Two uprights of a gym cage stand with their facing sides 908 mm apart, and this rail ties them together at the top, welded to flats 50 mm wide. Measured from its rear end, a crossmember's flange bolts to the inner side at 399 mm, with four M10 bolts 160 mm apart along the rail and 50 mm apart in height, and a brace takes one more bolt at 806 mm and mid-height; each bolt clamps 20 kN through a 15 mm sleeve that enters from outside and must seat flat inside the inner wall. A user doing pull-ups puts 750 N and a 180 N m forward-tipping moment on the flange. The cage is used indoors, and 1,200 rails are needed a year.

A stock S355 tube, 45 x 75 x 3 mm, sawn square to 908 mm, does this job. Its 45 mm width leaves 2.5 mm of the upright's flat on each side for the weld.

The sleeves settle the height. With bolts 25 mm above and below centre, their edges reach 32.5 mm, exactly where the inner wall's flat ends. A lower tube would not seat them.

If the rail is taken as simply supported, the front end reacts with about 528 N. That gives 528 x 0.509 = 269 N m at the flange, or about 26 MPa with the bolt holes taken off.

The five holes are drilled in a jig: 11 mm through both walls, then opened to 15.5 mm in the outer wall only. The sleeves pass there, and the inner wall keeps its 11 mm holes under the flange. The rail is powder-coated after welding.

CAD program (CadQuery, mm):

```python
"""Top rail. x runs forward from the rear upright's axis, 25 mm behind the rail's rear end; +y is the outer side."""

import cadquery as cq

WALL = 3
TUBE_R = 5
SMALL_W, SMALL_H = 45, 75                         # the rail's width and height
M10_HOLE = 11
SPACER_HOLE = 15.5
DEPTH = 958
OVAL_D = 50
RAIL_L = DEPTH - OVAL_D
UPPER_Y = -424
BOLTS_Y = 160
BOLTS_Z = 50
BRACE_BOLT = 407
SIDES = (-1, 1)


def box_tube(w, h, start, end, wall=WALL):
    """Rectangular tube along x, w along y."""
    plane = cq.Workplane("YZ", origin=(start, 0, 0))
    outside = plane.rect(w, h).extrude(end - start).edges("|X").fillet(TUBE_R)
    inside = (
        plane.rect(w - 2 * wall, h - 2 * wall)
        .extrude(end - start)
        .edges("|X")
        .fillet(TUBE_R - wall)
    )
    return outside.cut(inside)


def four_bolts(x):
    return [(x + i * BOLTS_Y / 2, j * BOLTS_Z / 2) for i in SIDES for j in SIDES]


TOP_RAIL_BOLTS = four_bolts(-UPPER_Y) + [(BRACE_BOLT - UPPER_Y, 0)]

rail = box_tube(SMALL_W, SMALL_H, OVAL_D / 2, OVAL_D / 2 + RAIL_L)

# Holes along y through a tube; in the wall on the +y side they are opened for the spacers
bolt_holes = (
    cq.Workplane("XZ")
    .pushPoints(TOP_RAIL_BOLTS)
    .circle(M10_HOLE / 2)
    .extrude(SMALL_W, both=True)
)
spacer_holes = (
    cq.Workplane("XZ", origin=(0, SMALL_W / 2, 0))
    .pushPoints(TOP_RAIL_BOLTS)
    .circle(SPACER_HOLE / 2)
    .extrude(2 * WALL)
)

result = rail.cut(bolt_holes).cut(spacer_holes)
```
